Floor-facing colour sensor, 8 mm above the table: please design its clear window. It lets white light out and keeps dust and fingers off the board.

All depths run inward from the sensor's front face, on the sensor's axis.
- The shell's front wall is 1.3 thick, with a 13.1 round opening.
- The circuit board's face is at 5.5. Three lamps stand on it, centred 4.7 from the axis.
- A black tube, 5.0 in diameter, comes through the middle of the window to the front. Behind depth 1.6 it is wider, up to 7.2.
- The cavity round all this is 21 square.

The board is held there, with 0.15 of play, when the sensor is closed. Pupils will poke it and wipe it. 200,000 a year.

The window has to pass light and survive fingers, so it is moulded in clear PC, which is tough.

It is shaped as a shallow cup. The front disc is 13 in diameter, 0.1 under the shell's opening, and sits 0.2 below the face, so it doesn't scrape when the sensor is set down. It is 1.4 thick.

Behind the wall the cup widens to 15.2. That shoulder can't pass through the opening, and the skirt runs back to the board at 5.5. Closing the sensor traps the lens between wall and board, so it needs no glue that could haze it.

The inside is 12.2 across a short way behind the disc and 12.6 at the board, which leaves the lamps free at 4.7 from the axis. A 5.2 hole in the middle takes the black tube with 0.1 all round.

The part in CadQuery (millimetres):

```python
"""Lens. Z is the sensor's axis and runs inward; the sensor's front face, depth 0, is at Z = -19.9."""

import cadquery as cq

PLAY = 0.1  # the gap all round the black tube, and how far the skirt's outside leans in toward the board
WALL = 1.3
COLOUR = dict(front=-19.9, board=-14.4)
LENS_D = 13
FLANGE = 1.1
SHADE_NOSE = 5

front, board = COLOUR["front"], COLOUR["board"]
bore = SHADE_NOSE / 2 + PLAY

result = (
    cq.Workplane("XZ")
    .polyline([
        (bore, front + 0.2),
        (LENS_D / 2, front + 0.2),
        (LENS_D / 2, front + WALL),
        (LENS_D / 2 + FLANGE, front + WALL),
        (LENS_D / 2 + FLANGE - PLAY, board),
        (LENS_D / 2 - 0.2, board),
        (LENS_D / 2 - 0.4, front + WALL + 1.2),
        (LENS_D / 2 - 1.4, front + WALL + 0.3),
        (bore, front + WALL + 0.3),
    ])
    .close()
    .revolve(360, (0, 0, 0), (0, 1, 0))
)
```
